A lip seal closes the greased gear case of a robot's wrist. It would run on a ductile iron boss, which is too soft for it; design the track that goes between.

Datum is the boss's shoulder. The boss is 55.02 mm in diameter and 19 mm long. The seal, for a 60 mm shaft, lies from 3 to 10 mm, with its lip at about 7 to 9 mm. A ball bearing of 55 mm bore is pressed on afterwards, and its inner ring needs a square stop at 10.5 mm.

The seal comes over the free end of the boss during assembly, lip and all, and must not be cut. It then swings up to 125° each way at 230°/s, three shifts a day, with weld dust outside. No grease may creep under the track. We need 1,500 a year.

The lip needs a hard, smooth track without any spiral, because a spiral pumps grease when the joint swings. So the ring is turned from 100Cr6 bearing tube, hardened to 60 HRC and plunge ground to 60 mm outside. Hardening can warp so thin a ring by some hundredths of a millimetre, so its bore and both end faces are ground after it too.

With a wall of only 2.5 mm, a press fit could stretch the hard ring and spoil its ground size. The bore is therefore 55.06 mm, 0.04 mm over the boss, and retaining compound fills the gap. It holds the ring and seals underneath it too.

The length is 10.5 mm, and the outer end face is the bearing's stop. The same end has a lead-in 0.6 mm high and 1.2 mm long, over which the lip climbs as the seal comes on. But it starts at 58.8 mm, and the free lip of a 60 mm seal measures only about 58 to 59 mm, so the corner there could cut it. A much deeper lead-in would use up the bearing's stop. So the seal goes on over a smooth fitting cone, 56 to 59 mm outside and 55.1 mm in the bore, which is slipped on the boss against the ring and taken off before the bearing is pressed on. Its thick end stands 0.1 mm above the ring's corner all round. It is 15 mm long, so that it reaches 6.5 mm past the boss and can be gripped there. The straight track ends at 9.3 mm, just beyond the lip. The other edges have 0.5 mm chamfers, which also clear the corner at the boss's shoulder.

The model, in CadQuery:

```python
"""Seal sleeve. Hardened, then plunge ground outside and ground in its bore and on both end faces; bonded on the wrist body's boss with retaining compound, which also seals it.
The seal goes on over a fitting cone, 56 to 59 outside, as the lead-in's corner could cut its free lip."""

import cadquery as cq


def tight(d):
    """The shaft that is pressed into a ring or hub of this bore, about m5."""
    return d + (0.01 if d < 13 else 0.012 if d <= 20 else 0.015 if d <= 30 else 0.02)


BEARINGS = {"6811": (55, 72, 9)}
SEALS = {"Swing seal": (60, 70, 7)}
LEAD = 0.5
SEAL_SLEEVE = dict(seat=tight(BEARINGS["6811"][0]), play=0.04, long=10.5, lead=(0.6, 1.2))  # the swing seal's track, and the swing bearing's shoulder


def bore_of(d, start, end, lead=LEAD):
    return [(d / 2 + lead, end), (d / 2, end - lead), (d / 2, start + lead), (d / 2 + lead, start)]


def seal_sleeve_section():
    r, long, (rise, run) = SEALS["Swing seal"][0] / 2, SEAL_SLEEVE["long"], SEAL_SLEEVE["lead"]
    return [(r - LEAD, 0), (r, LEAD), (r, long - run), (r - rise, long), *bore_of(SEAL_SLEEVE["seat"] + SEAL_SLEEVE["play"], 0, long)]


sleeve = cq.Workplane("XZ").polyline(seal_sleeve_section()).close().revolve(360, (0, 0, 0), (0, 1, 0))

result = sleeve
```
